Link between shoulder and elbow of a welding robot; the shoulder motor carries its weight. Origin: shoulder axis in the robot's middle plane; x forward, y left, z toward the elbow, mm.
- Shoulder output: 164 diameter, face y −108; fifteen M12 on a 140 circle, in fives 20° apart about 30°, 150°, 270°
- Elbow output, z 760: 114 diameter, face y −104; nine M10 on a 96 circle, in threes 28° apart about 65°, 185°, 305°
- Reducers: shoulder 222 diameter to y −92, 186 to −102; elbow 159 to −86, 128 to −98; housings to −78
- Cable sleeve, 54 diameter, runs lengthwise inside; clamps' M6 at x 5.5, z 228 and 540, y −157
- Outer cover on y −228: M5 at (x, z) (−82, 163), (33, 169), (−88, 385), (28, 385), (−84, 572), (24, 570)
- Buffer: M8 facing forward at (62, −166, 550)
- Forward stop: a buffer of 44 diameter on the shoulder housing meets the arm's front at y −160, z about 275
- Shoulder peak: 3,060 N m
- 600 a year

The arm must be light, stiff and hollow. A356 sand casting, heat treated to T6, gives two hubs, a cable channel and a closed box between them in one piece.

Under the cover a 10 mm wall bridges the channel, so the middle of the arm is a box and not an open trough. Its side walls are about 13 thick, 90 deep and 170 apart. They alone give a section modulus near 178,000 mm³, so the full 3,060 N m makes 17 MPa. Stiffness and casting set the walls, not strength.

Each hub is stepped to clear its reducer and has a 4 mm deep seat that centres the output. The fifteen M12 at 40 kN and 0.15 friction hold 6,300 N m.

The sleeve lies between the clamp bosses and the bridge, with 5 mm to spare. Two 18 mm windows in the bridge let the tap reach the clamps' threads. Both reducer seats are milled in one set-up, so that the two axes stay parallel.

The model, in FreeCAD:

```python
"""Lower arm."""

import math

import FreeCAD as App
import Part
from FreeCAD import Vector

LOWER_ARM = 760
STOCK = 2.5  # left on cast faces that are machined
DRAFT = 1.25  # of the patterns, in degrees
TAPER = math.tan(math.radians(DRAFT))
METRIC = {3: (0.5, 3.4, 5.5, 2.5), 4: (0.7, 4.5, 7, 3), 5: (0.8, 5.5, 8.5, 4), 6: (1, 6.6, 10, 5), 8: (1.25, 9, 13, 6), 10: (1.5, 11, 16, 8), 12: (1.75, 13.5, 18, 10)}


def polar(r, angle, centre=(0, 0)):
    return centre[0] + r * math.cos(math.radians(angle)), centre[1] + r * math.sin(math.radians(angle))


def groups(pcd, first, count, step, centre=(0, 0)):
    """Three groups of screws, one in each post of a cycloidal reducer's carrier."""
    return [polar(pcd / 2, first + 120 * g + step * (k - (count - 1) / 2), centre) for g in range(3) for k in range(count)]


def box(u0, u1, v0, v1, r=0):
    return [(u0, v0, r), (u1, v0, r), (u1, v1, r), (u0, v1, r)]


def corners(u, v, centre=(0, 0)):
    return [(centre[0] + a * u, centre[1] + b * v) for a, b in ((-1, -1), (1, -1), (1, 1), (-1, 1))]


def point(axis, level, u=0, v=0):
    """The point at that level along the axis; u and v are the other two coordinates in the order x, y, z."""
    return Vector(*{"X": (level, u, v), "Y": (u, level, v), "Z": (u, v, level)}[axis[-1]])


def sign(way):
    return -1 if way[0] == "-" else 1


def rounded(points, radii):
    """A closed wire through the points, each corner with its radius."""
    bends = []
    for a, b, c, r in zip(points[-1:] + points[:-1], points, points[1:] + points[:1], radii):
        if r:
            u, v = (a - b).normalize(), (c - b).normalize()
            half = u.getAngle(v) / 2
            bends.append((b + u * (r / math.tan(half)), b + (u + v).normalize() * (r / math.sin(half) - r), b + v * (r / math.tan(half))))
        else:
            bends.append((b, b, b))
    edges = []
    for bend, after, r in zip(bends, bends[1:] + bends[:1], radii):
        if r:
            edges.append(Part.Arc(*bend).toShape())
        if (after[0] - bend[2]).Length > 1e-6:
            edges.append(Part.LineSegment(bend[2], after[0]).toShape())
    return Part.Wire(edges)


def sketch(axis, level, outline):
    """A face across the axis from corners (u, v) or (u, v, radius)."""
    return Part.Face(rounded([point(axis, level, *p[:2]) for p in outline], [(*p, 0)[2] for p in outline]))


def half_section(axis, profile, centre=(0, 0)):
    """A face beside the axis from corners (r, level) or (r, level, radius)."""
    return Part.Face(rounded([point(axis, p[1], centre[0] + p[0], centre[1]) for p in profile], [(*p, 0)[2] for p in profile]))


def slab(axis, start, end, outline):
    """Extrudes an outline from start to end."""
    return sketch(axis, start, outline).extrude(point(axis, end - start))


def drafted(axis, tip, root, u0, u1, v0, v1, r):
    """A box with draft: it has its sizes at the tip and widens toward the root."""
    rims = []
    for level in (tip, root):
        by = TAPER * abs(level - tip)
        rims.append(sketch(axis, level, box(u0 - by, u1 + by, v0 - by, v1 + by, r + by)).OuterWire)
    return Part.makeLoft(rims, True, True)


def spun(axis, profile, centre=(0, 0)):
    return half_section(axis, profile, centre).revolve(point(axis, 0, *centre), point(axis, 1), 360)


def smooth(rows, count):
    """Rows at even steps of their first size, on curves that pass through the given ones and never overshoot them."""
    rates = [[(v - u) / (b[0] - a[0]) for u, v in zip(a, b)] for a, b in zip(rows, rows[1:])]
    slopes = [rates[0], *([2 * p * q / (p + q) if p * q > 0 else 0 for p, q in zip(a, b)] for a, b in zip(rates, rates[1:])), rates[-1]]
    out = []
    for i in range(count):
        s = rows[0][0] + (rows[-1][0] - rows[0][0]) * i / (count - 1)
        k = max(j for j in range(len(rows) - 1) if rows[j][0] <= s + 1e-9)
        h = rows[k + 1][0] - rows[k][0]
        t = (s - rows[k][0]) / h
        out.append([(1 + 2 * t) * (1 - t) ** 2 * a + t * (1 - t) ** 2 * h * p + t * t * (3 - 2 * t) * b + t * t * (t - 1) * h * q for a, b, p, q in zip(rows[k], rows[k + 1], slopes[k], slopes[k + 1])])
    return out


def flow(axis, rows, section, count):
    """Lofts through rows (level, sizes of the section)."""
    wires = [sketch(axis, row[0], section(*row[1:])).OuterWire for row in smooth(rows, count)]
    return Part.makeLoft(wires, True, False, False, 8)


def half_hub(z, outline, side):
    """Closes the end of a loft along z: its last section, turned about y on that side of the level."""
    half = [p for p in outline if p[0] > 0]
    on_axis = [(0, p[1]) for p in (half[-1], next((p for p in outline if p[0] == 0), half[0]))]
    return sketch("Z", z, half + on_axis).revolve(Vector(0, 0, z), Vector(0, -side, 0), 180)


def seat(way, floor, mouth, d, centre=(0, 0), lead=0):
    """A round bore or spot face, from its floor up to its mouth; lead is the chamfer at the mouth of a fit."""
    r = d / 2
    top = [(r, mouth - sign(way) * lead), (r + lead, mouth)] if lead else [(r, mouth)]
    return [spun(way, [(0, floor), (r, floor), *top, (0, mouth)], centre)]


def flat(way, floor, mouth, outline):
    """A milled face or pocket inside an outline, from its floor up to its mouth."""
    return [slab(way, floor, mouth, outline)]


def holes(way, level, places, d, depth, kind="drill", through=False, pitch=None):
    """Holes from a level down. kind: drill, ream or tap."""
    if kind == "tap":
        pitch = pitch or METRIC[d][0]
    r = d / 2
    core = round(d - {"tap": pitch, "ream": 0.2, "drill": 0}[kind], 2) / 2
    drilled = depth + (0 if through else {"tap": 3 * (pitch or 0), "ream": 0.6, "drill": 0}[kind])
    wide = depth if kind == "tap" else drilled
    pilot = [(core, h) for h in sorted({-wide, -drilled}, reverse=True) if core < r]
    tip = [(0, -depth)] if through else [*pilot, (0, -drilled - core * math.tan(math.radians(31)))]
    profile = [(p, level + sign(way) * h) for p, h in [(0, 1), (r, 1), (r, -wide), *tip]]
    return [spun(way, profile, place) for place in places]


def o_ring_seat(way, face, bore, cord, centre=(0, 0), play=0.7):
    """A recess that squeezes an O-ring by a quarter; play is its room to spread, in cords."""
    return seat(way, face - 0.75 * cord * sign(way), face, bore + (2 + play) * cord, centre)


def clear(d):
    return METRIC[d][1]


CARRIER_SEALS = {"J1": 106, "J2": 116, "J3": 72, "J4": 60, "J5": 36}  # bores of the O-rings on the reducers' outputs
J3 = (0, LOWER_ARM)
ARM_SEAM, ARM_COVER_Y = -80, -228
J2_OUT_Y, J2_HEAD_Y, J2_CARRIER_D, J2_OUT_SCREWS = -108, -128, 164, groups(140, 30, 5, 20)
J3_OUT_Y, J3_HEAD_Y, J3_CARRIER_D, J3_OUT_SCREWS = -104, -120, 114, groups(96, 65, 3, 28, J3)
ARM_BODY = [(0, -110, 110, -98, -153, -153, 5, 15), (40, -110, 105, -98, -166, -166, 6, 17), (95, -113, 90, -100, -202, -202, 8, 22), (150, -116, 78, -106, -230, -230, 10, 28),
            (200, -119, 72, -114, -231, -231, 10, 29), (350, -121, 68, -134, -231, -231, 10, 29), (480, -120, 65, -138, -231, -231, 10, 28), (540, -118, 62, -133, -231, -231, 10, 27),
            (585, -115, 60, -126, -230, -230, 9, 25), (620, -111, 60, -117, -226, -205, 8, 23), (660, -104, 62, -106, -208, -166, 7, 20), (690, -96, 69, -100, -185, -151, 6, 17),
            (720, -88, 77, -97, -163, -149, 5, 15), (LOWER_ARM, -82, 82, -96, -149, -149, 4, 13)]
ARM_SECTIONS, ARM_STEP_X = 39, 12  # the step between the two walls' heights lies in the channel
ARM_CHANNEL = [(0, -86, 86, -131), (40, -85, 78, -131), (100, -79, 44, -133), (160, -73, 22, -138), (260, -76, 17, -146), (380, -77, 16, -152), (570, -74, 14, -146), (650, -72, 28, -130), (720, -66, 58, -123), (LOWER_ARM, -64, 64, -123)]
ARM_ROOMS = [(205, -105, 58, -145), (280, -106, 55, -150), (374, -107, 54, -155)], [(396, -107, 54, -155), (500, -106, 51, -154), (578, -102, 47, -149)]  # beside the channel
CHANNEL_SCREWS = [(-82, 163), (33, 169), (-88, 385), (28, 385), (-84, 572), (24, 570)]
ARM_BUFFER, ARM_BUFFER_X = (-166, 550), 62
ARM_CLIPS, ARM_CLIP_Y = [(5.5, 228), (5.5, 540)], -157
BRIDGE, BRIDGE_Y = box(-83, 22, 204, 566), -218  # under the cover a wall closes the channel to a box
RIM_SCREWS = {"J2": (123.3, 0), "J3": (95.3, LOWER_ARM)}  # pairs of threads for the zero gauge, shut by set screws
ARM_CUTS = {
    "drain holes": holes("-Y", -160, corners(24, 205, (-29, 385)), 8, 56, through=True),  # they also bolt the casting to the mill's plate
    "cover face": flat("-Y", ARM_COVER_Y, ARM_COVER_Y - 5, box(-135, 90, 110, 630, 25)),
    "J2 screw face": seat("-Y", J2_HEAD_Y, J2_HEAD_Y - 9, 166),
    "J3 screw face": seat("-Y", J3_HEAD_Y, J3_HEAD_Y - 14, 118, J3),
    "cover threads": holes("-Y", ARM_COVER_Y, CHANNEL_SCREWS, 5, 12, "tap"),
    "clip windows": holes("-Y", ARM_COVER_Y, ARM_CLIPS, 18, BRIDGE_Y - ARM_COVER_Y, through=True),  # they pass the tap's holder
    "clip threads": holes("-Y", ARM_CLIP_Y, ARM_CLIPS, 6, 12, "tap"),
    "J2 grease outlet": holes("-Y", J2_HEAD_Y, [polar(48, 44)], 10, 21, "tap", True, pitch=1),
    "J3 grease outlet": holes("-Y", J3_HEAD_Y, [polar(24, 100, J3)], 10, 17, "tap", True, pitch=1),
    "J2 skirt face": seat("+Y", ARM_SEAM, ARM_SEAM + STOCK + 1, 260),
    "J2 head room": seat("+Y", -95, ARM_SEAM, 228),
    "J2 case room": seat("+Y", J2_OUT_Y + 4, -95, 190),
    "J2 carrier seat": seat("+Y", J2_OUT_Y, J2_OUT_Y + 4, J2_CARRIER_D, lead=0.5),
    "J2 grease room": o_ring_seat("+Y", J2_OUT_Y, CARRIER_SEALS["J2"], 2, play=0.1),
    "J2 holes": holes("+Y", J2_OUT_Y, J2_OUT_SCREWS, clear(12), 21, through=True),
    "J3 skirt face": seat("+Y", ARM_SEAM, ARM_SEAM + STOCK + 1, 204, J3),
    "J3 head room": seat("+Y", -89, ARM_SEAM, 164, J3),
    "J3 case room": seat("+Y", J3_OUT_Y + 4, -89, 132, J3),
    "J3 carrier seat": seat("+Y", J3_OUT_Y, J3_OUT_Y + 4, J3_CARRIER_D, J3, 0.5),
    "J3 grease room": o_ring_seat("+Y", J3_OUT_Y, CARRIER_SEALS["J3"], 2, J3, 0.1),
    "J3 holes": holes("+Y", J3_OUT_Y, J3_OUT_SCREWS, clear(10), 17, through=True),
    "J2 zero hole": holes("-Y", -153, [(0, -95)], 6, 10, "ream"),
    "J3 zero hole": holes("-X", -RIM_SCREWS["J3"][0], [(-96, LOWER_ARM)], 6, 9, "ream"),
    **{f"{axis} gauge threads": holes("+X", x, [(-89, z - 8), (-89, z + 8)], 6, 7, "tap") for axis, (x, z) in RIM_SCREWS.items()},
    "buffer thread": holes("+X", ARM_BUFFER_X, [ARM_BUFFER], 8, 14, "tap"),
}


def arm_section(x0, x1, inner, outer, front, lean, r):
    return [(x0, inner, 0.55 * r), (0, inner - TAPER * x0, 0), (x1, inner, 0.55 * r), (x1 - lean, front, r), (ARM_STEP_X, front, 0), (0, outer, 0), (x0 + lean, outer, r)]


def room_section(x0, x1, floor):
    return [(x0, floor, 8), (x1, floor, 8), (x1 - 8, -206, 12), (x0 + 8, -206, 12)]


def channel_section(x0, x1, floor):
    return [(x0 - 3, -250), (x1 + 3, -250), (x1, floor, 5), (x0, floor, 5)]


def shell_lower_arm():
    """Parted in the plane of its two axes."""
    body = flow("Z", ARM_BODY, arm_section, ARM_SECTIONS)
    hubs = [half_hub(0, arm_section(*ARM_BODY[0][1:]), -1), half_hub(LOWER_ARM, arm_section(*ARM_BODY[-1][1:]), 1)]
    # the skirts are turned so that their seams lie inside the arm
    j2_skirt = spun("Y", [(0, ARM_SEAM + STOCK), (124, ARM_SEAM + STOCK), (122, -112, 10), (0, -116)])
    j2_skirt = j2_skirt.rotated(point("Y", 0), Vector(0, 1, 0), -90)
    j3_skirt = spun("Y", [(0, ARM_SEAM + STOCK), (96, ARM_SEAM + STOCK), (94, -108, 9), (0, -112)], J3)
    j3_skirt = j3_skirt.rotated(point("Y", 0, *J3), Vector(0, 1, 0), 140)
    # pad that meets the shoulder housing's buffer
    pad = drafted("X", 80, 50, -188, -140, 255, 324, 4)
    pad = pad.common(slab("Y", -200, -120, [(40, 250), (65, 250), (80, 316, 4), (64, 324.5), (40, 330)]))
    boss = spun("X", [(0, 30), (25, 30), (24, ARM_BUFFER_X), (0, ARM_BUFFER_X)], ARM_BUFFER)
    arm = body.fuse([*hubs, j2_skirt, j3_skirt, pad, boss])
    # the foot of the buffer's boss
    y, z = ARM_BUFFER
    foot = [e for e in arm.Edges if all(v.X < ARM_BUFFER_X - 0.5 and 23.9 < math.hypot(v.Y - y, v.Z - z) < 25.1 for v in e.Vertexes)]
    return arm.makeFillet(3, foot)


def cast_lower_arm():
    channel = [
        flow("Z", ARM_CHANNEL, channel_section, 14),
        half_hub(0, channel_section(*ARM_CHANNEL[0][1:]), -1),
        half_hub(LOWER_ARM, channel_section(*ARM_CHANNEL[-1][1:]), 1),
    ]
    rooms = [flow("Z", rows, room_section, 4) for rows in ARM_ROOMS]
    arm = shell_lower_arm().cut(channel + rooms)
    bridge = slab("Y", ARM_COVER_Y - STOCK, BRIDGE_Y, BRIDGE)
    clips = [spun("Y", [(0, ARM_CLIP_Y), (11, ARM_CLIP_Y), (13, -140), (0, -140)], place) for place in ARM_CLIPS]
    return arm.fuse([bridge, *clips])


casting = cast_lower_arm()
piece = casting.cut([tool for tools in ARM_CUTS.values() for tool in tools])

result = piece.removeSplitter()
Part.show(result)
```
